Datum: the centre of a flat vertical pad on a robot's turret; depth counts outward from the pad.
- Job: cover a stop bar and carry two overtravel switches.
- Pad: M6 threads at 92 wide x 66 high. Switch leads come out of 14 mm holes at ±26, 3 below centre.
- Stop bar: 68 x 24, centred 18 above the datum, 18 deep over its screw heads. A tongue 15 wide and 12 deep hangs from it far below the pad, and a blow at full speed bends it sideways as far as a switch. Neither may be touched, even when the stop is struck.
- Switches: 8 x 8 x 40, upright at ±26, end faces 52 below centre, outer sides 21 deep. Each has M3 threads 16 and 34 above its end, and needs 2 mm of sideways setting each way.
- Weld spatter and knocks; 800 a year.

The housing is a shell with thick flanks, open at the back and below, which a sand casting in A356 gives in one piece; only the back is faced. It measures 110 x 84 x 27. The hollow is about 74 wide and 21 deep, so it clears the bar by some 2.5 mm at each side and the screw heads by 3. It is open at the bottom, where the tongue and the switches come out. The switches' backs are 13 deep, so a bent tongue passes behind them with only 1 mm to spare. A sand-cast face can stray by about that much, so the back must be milled to 21 mm from the face that they lie against, not to 27 from the front.

The solid flanks take the four M6 screws, sunk 6.5 so that their heads lie below the surface. The front wall is 6 thick, and the switches lie against its inside. Each is held from outside by two M3 screws in slots 8 long, which give 2.5 mm of travel each way, so a fitter can set them without taking the housing off. One flank has an M12 x 1.5 hole for a screw plug, on a spot face.

The model, in CadQuery:

```python
"""Switch housing."""

import cadquery as cq

DRAFT = 1
STOCK = 2.5
SPOT_FACE, PLUG_FACE = 1.5, 2  # depth of the seat for a screw's head, and for a screw plug's, in a cast skin
CLEARANCE = {3: 3.4, 4: 4.5, 5: 5.5, 6: 6.6, 8: 9, 10: 11, 12: 13.5, 16: 18}
COUNTERBORE = {3: 6.5, 4: 8, 5: 10, 6: 11, 8: 15, 10: 18}
RIM_TOP = 122
RIM_SEAT_Z = RIM_TOP - SPOT_FACE
STOP_POST_H = 27.5
SWITCH_Z, SWITCH_BOX, SWITCH_SCREWS, SWITCH_WALL = 202, (110, 84, 27), (92, 66), 6
SWITCH_Y = 26
SWITCH_HOLES = (16, 34)
DOG_BAR = (68, 24)
SWITCH_GAP = 2
SWITCH_FACE = RIM_SEAT_Z + STOP_POST_H + SWITCH_GAP - SWITCH_Z


def block(length, width, radius, height, edge, y=0, draft=DRAFT):
    """An outline raised with draft; edge rounds its top."""
    outline = cq.Sketch().rect(length, width).vertices().fillet(radius).reset()
    return (
        cq.Workplane("XY", origin=(0, y, -STOCK))
        .placeSketch(outline)
        .extrude(height, taper=draft)
        .faces(">Z")
        .edges()
        .fillet(edge)
    )


def switch_housing_casting():
    """Covers the stop bar, which it doesn't touch, and holds the two overtravel switches, which slide 2.5 mm each way."""
    width, height, depth = SWITCH_BOX
    cavity = block(DOG_BAR[0] + 6, height, 4, depth - SWITCH_WALL + STOCK, edge=2, y=-SWITCH_WALL, draft=2)
    return block(width, height, 7, depth + STOCK, edge=3).cut(cavity)


def make_switch_housing():
    width, height, depth = SWITCH_BOX
    stock = cq.Workplane("XY").box(width + 2, height + 2, STOCK + 2, centered=(True, True, False))
    slots = [(x, SWITCH_FACE + y) for x in (SWITCH_Y, -SWITCH_Y) for y in SWITCH_HOLES]
    return (
        switch_housing_casting()
        .cut(stock.translate((0, 0, -STOCK - 2)))
        .copyWorkplane(cq.Workplane("XY", origin=(0, 0, depth)))
        .rarray(*SWITCH_SCREWS, 2, 2)
        .cboreHole(CLEARANCE[6], COUNTERBORE[6], 6.5, depth)
        .copyWorkplane(cq.Workplane("XY", origin=(0, 0, depth)))
        .pushPoints(slots)
        .slot2D(8, CLEARANCE[3])
        .cutBlind(-SWITCH_WALL)
        .copyWorkplane(cq.Workplane("ZY", origin=(-width / 2, -12, 12)))
        .pushPoints([(0, 0)])
        .cboreHole(12, 21, PLUG_FACE, PLUG_FACE + 18)
    )


result = make_switch_housing()
```
